- What it does: closes the top of a split housing, so that a swimming robot's left flipper shaft is held in its two bearings yet can be taken out.
- Datum: shaft axis at the housing's mouth; x forward, y outward, z up, in mm. The lower half meets it at z = 0 and is 23 across and 39 long.
- Bearings, 16 across and 5 wide, lie at y = −3 to −8 and −23.1 to −28.1, each in a soft sleeve of 18.3 × 4.
- The shaft is 8 across and ends at y = −30.3. Its shoulder, 10.4 across, meets the outboard bearing at y = −3; a clip, 12 across and 0.7 thick, holds the inboard one at y = −28.1.
- A 4 thick lug on the shaft, out to radius 7.6 and in to y = −2.4, must stop with the leading edge 28 degrees up.
- Four M3 × 20 screws at x ±7.6, y −13.5 and −34.5. Their nuts seat at z = −7 and are 4 high.
- A knock on the flipper pushes the outboard bearing backwards, along the split, with up to 480 N, and the inboard one forwards with up to 450 N.
- Fresh water; implant-grade metal; one a year.

The round seat turns about a third of the knock, 480 / π = 153 N, into a force that opens the halves. It acts at y = −5.5, outboard of all four screws, so it loads the outer pair with 153 · 29/21 = 211 N. The inboard seat adds 450 / π = 143 N at y = −25.6, of which the outer pair takes 143 · 8.9/21 = 61 N. That makes 272 N on two screws, which M3 takes easily. Grade 2 titanium meets the implant rule, and a single piece is milled from solid.

The outside continues the lower half's barrel, with a radius of 11.5. A round barrel gives a screw head no flat seat, so four lobes of radius 4.4 rise at the holes. Each is spot-faced 6.5 wide at z = 8.5. From there a 20 mm screw reaches z = −11.5, just through its nut.

The seats are 18.2 across, slightly under the sleeves, so the bearings are held without rattle. They are 5.2 wide outboard, to locate the shaft, and 6 inboard, to let the other bearing float. The arc cut into the mouth ends in this half at the 28 degree stop.

CAD program (build123d, mm):

```python
"""Bearing clamp left."""

import math
from build123d import *

BOTH = (1, -1)
ON_BASE = (Align.CENTER, Align.CENTER, Align.MIN)
DOWNSTROKE_PITCH, UPSTROKE_PITCH = 42, -28  # the stops of the pitch joint
CHAMFER = 0.4
BARREL_R, BARREL_L, CHANNEL_R, RELIEF_R, SEAT_R = 11.5, 39, 5, 6.5, 9.1
CLIP_Y = -28.1
CLIP_ROOM_Y = -31
PITCH_W = 5
PITCH_YS = (-3, CLIP_Y + PITCH_W)  # the bearings' outer faces: one is bonded against the shaft's shoulder, the other against the clip
SEAT_PLAYS, RELIEF_L = (0.1, 0.5), 1  # a side: the outboard seat locates the shaft, and the inboard ring floats
PITCH_SEATS = [(y + play, y - PITCH_W - play) for y, play in zip(PITCH_YS, SEAT_PLAYS)]
CLAMP_SCREW_X, CLAMP_SCREW_YS, LOBE_R, LOBE_H, CLAMP_SEAT_Z, CLAMP_HOLE_D, SPOT_D = 7.6, (-13.5, -34.5), 4.4, 10.5, 8.5, 3.2, 6.5
CLAMP_HOLES = [(s * CLAMP_SCREW_X, y) for y in CLAMP_SCREW_YS for s in BOTH]
CUTTER_R = 1.3
STOP_SLOT_R = 9.6
STOP_LUG_T = 4
STEM_Y = -24.5
STEM_W = 20
STEM_T = 8
STEM_L = 18


def stop_slot():
    """The arc in the housing's mouth that the shaft's lug sweeps between its two stops, in the XZ plane."""
    def flank(angle, side):
        along, across = Vector(1, 0).rotate(Axis.Z, angle), Vector(0, side * STOP_LUG_T / 2).rotate(Axis.Z, angle)
        return across + along * 2, across + along * 3 * STOP_SLOT_R

    with BuildSketch() as slot:
        Polygon(*flank(-DOWNSTROKE_PITCH, -1), *flank(-UPSTROKE_PITCH, 1)[::-1], align=None)
        Circle(STOP_SLOT_R, mode=Mode.INTERSECT)
        fillet(slot.vertices().filter_by(lambda v: math.hypot(v.X, v.Y) > RELIEF_R and abs(v.Y) > 1), CUTTER_R)
    return Plane.XZ * slot.sketch


def housing_half(up):
    """The upper (1) or lower (-1) half of the left barrel, with its four lobes and the seats of both bushings."""
    (outer, outer_end), (inner, inner_end) = PITCH_SEATS
    with BuildPart() as bore:
        with BuildSketch():
            Polygon((0, 0), (0, CLIP_ROOM_Y), (RELIEF_R, CLIP_ROOM_Y), (RELIEF_R, inner_end), (SEAT_R, inner_end), (SEAT_R, inner), (RELIEF_R, inner),
                    (RELIEF_R, inner + RELIEF_L), (CHANNEL_R, inner + RELIEF_L), (CHANNEL_R, outer_end - RELIEF_L), (RELIEF_R, outer_end - RELIEF_L), (RELIEF_R, outer_end),
                    (SEAT_R, outer_end), (SEAT_R, outer), (RELIEF_R, outer), (RELIEF_R, 0), align=None)
        revolve(axis=Axis.Y)
        extrude(stop_slot(), -outer, dir=(0, -1, 0))
    with BuildPart() as half:
        with BuildSketch() as profile:
            Rectangle(BARREL_R, BARREL_L, align=(Align.MIN, Align.MAX))
            fillet(profile.vertices().group_by(Axis.X)[-1].sort_by(Axis.Y)[-1], 1)
        revolve(axis=Axis.Y)
        split(bisect_by=Plane.XY, keep=Keep.TOP if up > 0 else Keep.BOTTOM)
        with BuildSketch():
            with Locations(*CLAMP_HOLES):
                Circle(LOBE_R)
        extrude(amount=up * LOBE_H)
        if up < 0:
            with BuildSketch():
                with Locations((-STEM_L / 2, STEM_Y)):
                    RectangleRounded(STEM_L, STEM_W, 0.6)
            extrude(amount=-STEM_T)
        add(bore.part, mode=Mode.SUBTRACT)
        # Chamfers at the split face lead the ceramic rings in between the shoulders
        with BuildSketch(Plane.YZ):
            with Locations(*[(y, 0) for seat in PITCH_SEATS for y in seat]):
                RegularPolygon(CHAMFER, 4)
        extrude(amount=SEAT_R + CHAMFER, both=True, mode=Mode.SUBTRACT)
        with Locations(*CLAMP_HOLES):
            Cylinder(CLAMP_HOLE_D / 2, 3 * BARREL_R, mode=Mode.SUBTRACT)
    return half.part


with BuildPart() as clamp:
    add(housing_half(1))
    with Locations(*[(x, y, CLAMP_SEAT_Z) for x, y in CLAMP_HOLES]):
        Cylinder(SPOT_D / 2, BARREL_R, align=ON_BASE, mode=Mode.SUBTRACT)

result = clamp.part
```
